- Carries two undriven wheels at the nose of a toy car and turns with them, at about 180 rpm.
- Datum: the car's middle plane.
- Bearings: plain 4.9 mm holes in two ABS rails, from 16.9 to 23.1 mm on each side. No lubricant.
- Wheels: hubs with cross bores for a 4.78 mm axle with 1.8 mm arms. The bores run from 24.6 to 32.6 mm on each side, and the axle must not stand out of them.
- Fitting: pushed through both rails by a child, then the hubs are pressed on.
- Load: up to 11 N on one wheel, at 28.6 mm from the datum, when a hand leans on the car.
- Indoor dust, no water.
- Needed: 80,000 a year.

The axle has to be its own bearing in ABS without oil, so I choose acetal, which runs dry against it.

The hubs ask for the cross section: 4.78 mm across, arms 1.8 mm wide. The arm tips follow the 4.78 mm circle, so they run in the 4.9 mm holes as a round shaft would, with 0.12 mm of play.

At 63.8 mm long, each end stops 0.7 mm inside its hub's bore. The ends are chamfered to find holes and hubs.

The worst bending is at the bearing's outer end: 11 N x 5.5 mm = 60 N mm. Over a section modulus of about 7 mm³ that is 9 MPa, which is low for acetal.

It is injection moulded lying in the parting face, so that a plain two-part tool forms the cross without slides. The gate is on one end, away from the running tips.

CAD program (OpenSCAD, mm):

```openscad
// Front axle.

$fn = 96;

PITCH = 8;
GAP = 0.1;
AXLE_D = 4.78;
AXLE_ARM = 1.8;
FRONT_AXLE_STUDS = 8;
CHAMFER = 0.6;

function span(studs) = studs * PITCH - 2 * GAP;

length = span(FRONT_AXLE_STUDS);

// The section of a cross axle.
module cross_section() {
    intersection() {
        union() {
            square([2 * AXLE_D, AXLE_ARM], center = true);
            square([AXLE_ARM, 2 * AXLE_D], center = true);
        }
        circle(d = AXLE_D);
    }
}

module chamfered_cylinder(r, h, c) {
    hull() {
        cylinder(r = r, h = h - 2 * c, center = true);
        cylinder(r = r - c, h = h, center = true);
    }
}

intersection() {
    chamfered_cylinder(AXLE_D / 2 + GAP, length, CHAMFER);
    linear_extrude(height = 2 * length, center = true)
        cross_section();
}
```
